This latch keeps a tray unit on a machine's feeder pallet. Datum: the front wall of a groove across the pallet, and the pallet's top face.

- The groove is 5 mm wide and 3.5 deep; the pallet's front edge is 5 mm before it.
- The latch turns on a 6 mm shoulder, 2.7 mm long, on the unit's side, 45 mm behind the datum and 10 above.
- It engages by itself as the unit is pushed in, and holds against a pull of about 150 N (estimate).
- A guard moves with the unit. Its upright wall, 19 mm before the datum, is open from 3 to 50 mm above the pallet. Its floor, 27 mm below the pallet, has a slot 4 mm wide, from 58 to 87 mm before the datum.
- One finger, below that floor, releases the latch by turning it 4°.
- 300 a year.

The latch must engage unaided, so I make it a flat lever that falls by its own weight. I cut it by laser from 2.5 mm steel sheet, so that it turns freely on the 2.7 mm shoulder.

The tooth reaches 2 mm into the groove. Its rear is sloped at 40° and rides up the pallet's edge; its front is upright and holds. The pivot lies about 11 mm above the contact, so a pull presses the tooth down. At the pallet's face the tooth is 3.7 mm long: 150 / (3.7 x 2.5) = 16 N/mm² in shear.

The 14 mm bar rests on the sill of the guard's opening, which keeps the tooth 1.5 mm off the groove's floor. A tail slants down at 45° through the slot and ends 18 mm below it, for the finger. A turn of 4° lifts the tooth by 44 x sin 4° = 3.1 mm, 1 mm clear of the pallet.

The part in CadQuery (millimetres):

```python
"""Small unit latch. Its tooth rides up the pallet's edge and falls into the groove; a finger lifts it by its tail, below the guard's floor.

The groove's front wall is at y = 15 and the pallet's top face at z = 775; +Y points to the rear."""

import cadquery as cq

PALLET_Z = 775
LATCH_GROOVE_Y = (15, 20)
DOOR_Z = (925, 1172)
DOOR_EYE = 6.3
TUNNEL_Z = (748, DOOR_Z[0] - 3)

LATCH_T = 2.5
LATCH_PIVOT = (60, 785)
TRIGGER_Y, TRIGGER_Z = (-78, -64), TUNNEL_Z[0] - 18  # the end of the latch's tail, which slants down through the guard's floor, TUNNEL_Z[0], at 45 degrees


def trigger_edge(k, z):
    """A point of the latch's tail, on its front edge (0) or its rear one (1)."""
    return TRIGGER_Y[k] + z - TRIGGER_Z, z


(y, z), low, groove = LATCH_PIVOT, PALLET_Z + 3, LATCH_GROOVE_Y[0]
tooth = [(groove + 8, low), (groove + 2, PALLET_Z - 2), (groove + 0.7, PALLET_Z - 2), (groove + 0.7, low)]
tail = [(*trigger_edge(1, low), 6), (*trigger_edge(1, TRIGGER_Z), 3), (*trigger_edge(0, TRIGGER_Z), 1.5), (*trigger_edge(0, z + 7), 6)]
corners = [(y + 8, z + 7, 6), (y + 8, low, 6), *tooth, *tail]  # (y, z) or (y, z, corner radius)

part = (
    cq.Workplane("YZ")
    .polyline([c[:2] for c in corners])
    .close()
    .moveTo(*LATCH_PIVOT)
    .circle(DOOR_EYE / 2)
    .extrude(-LATCH_T)
)
for u, v, radius in (c for c in corners if len(c) > 2):
    part = part.edges(cq.selectors.NearestToPointSelector((-LATCH_T / 2, u, v))).fillet(radius)

result = part
```
